- Closes the back of the reducer that bends a robot's wrist, keeps its grease in, and carries the end of its input shaft.
- Datum: back face of the reducer's flange; depths are measured away from the reducer.
- Reducer: flange 228 mm across; case 173.86 mm across, standing out 14 mm; moving parts reach 24 mm deep within 70 mm radius.
- Eight M8 screws on a 208 mm circle pass through cover and reducer flange into the wrist. The washers are 15 mm across.
- Input shaft: its end is 30 mm across and reaches 31 mm deep. Its bearing is open, so that grease passes through, 42 mm outside and 7 mm wide, from 25 to 32 mm deep.
- The grease is changed with the cover in place.
- Spilt drinks reach the outside.
- One per robot, 200 a year.

Everything here is round about one axis, so the cover is turned from 6061 bar. At 200 a year that saves a pattern, and bar has no pores to seep grease.

A 174 mm bore, 15 mm deep, centres the cover on the reducer's case. That puts the shaft bearing's seat in line, since both are bored about the same axis. An O-ring recess at the bore's mouth seals the joint.

Behind it the room is 168 mm across and 26 mm deep, 2 mm clear of the moving parts. The bearing sits in a 42 mm pocket in the floor. The cover is 44 mm deep overall, which leaves 10 mm of metal at the centre.

The body is 189 mm across, so the washers clear it by 2 mm. The flange is 9 mm thick, with eight 9 mm holes. One M10 port in the middle and one in the side of the body serve as grease inlet and outlet. The outside is painted.

The part in OpenSCAD (millimetres):

```openscad
// J5 cover. z = 0 is the back face of the reducer's flange; depths run toward -z.

$fn = 96;
eps = 0.01;

LEAD_IN = 0.5;
PLUG_THREAD = 13;  // every grease room has an inlet and an outlet, plugged M10
PLUG_D = 10;
GLAND_DEPTH = 2.4;
GLAND_W = 4;
CLEAR_M8 = 9;

// wrist reducer
case_d = 174;
case_screws = 8;
case_screw_circle = 208;

COVER_H = 44;
COVER_R = 94.5;
COVER_FLANGE = 9;
flange_r = 113;
floor_z = -34;
port_z = -20.5;

function arc(centre, r, start, end, steps = 24) =
    [for (k = [0:steps]) let (a = start + (end - start) * k / steps) centre + r * [cos(a), sin(a)]];

// Profile of the pilot bore for a wrist reducer's case, with its O-ring's recess.
function wrist_reducer_seat(face) =
    let (r = case_d / 2, recess = face - GLAND_DEPTH)
    [[r + GLAND_W, face], [r + GLAND_W, recess], [r + LEAD_IN, recess], [r, recess - LEAD_IN], [r, face - 15]];

J5_COVER = concat(
    [[0, -COVER_H]],
    arc([COVER_R - 10, -COVER_H + 10], 10, -90, 0),
    arc([COVER_R + 1.5, -COVER_FLANGE - 1.5], 1.5, 180, 90),
    arc([flange_r - 1, -COVER_FLANGE + 1], 1, -90, 0),
    [[flange_r, 0]],
    wrist_reducer_seat(0),
    [[84, -15], [84, -26], [21.5, -26], [21, -26.5], [21, -32], [19, -32], [19, floor_z], [0, floor_z]]
);

module case_screw_holes() {
    for (k = [0:case_screws - 1])
        rotate([0, 0, 22.5 + 360 * k / case_screws])
            translate([case_screw_circle / 2, 0, -COVER_FLANGE - 1])
                cylinder(d = CLEAR_M8, h = COVER_FLANGE + 1 + eps);
}

module cover_ports() {
    translate([0, 0, -COVER_H - eps])
        cylinder(d = PLUG_D, h = COVER_H + floor_z + 2 * eps);
    translate([0, COVER_R - PLUG_THREAD, port_z])
        rotate([-90, 0, 0])
            cylinder(d = PLUG_D, h = PLUG_THREAD + eps);
}

difference() {
    rotate_extrude($fn = 360) polygon(J5_COVER);
    case_screw_holes();
    cover_ports();
}
```
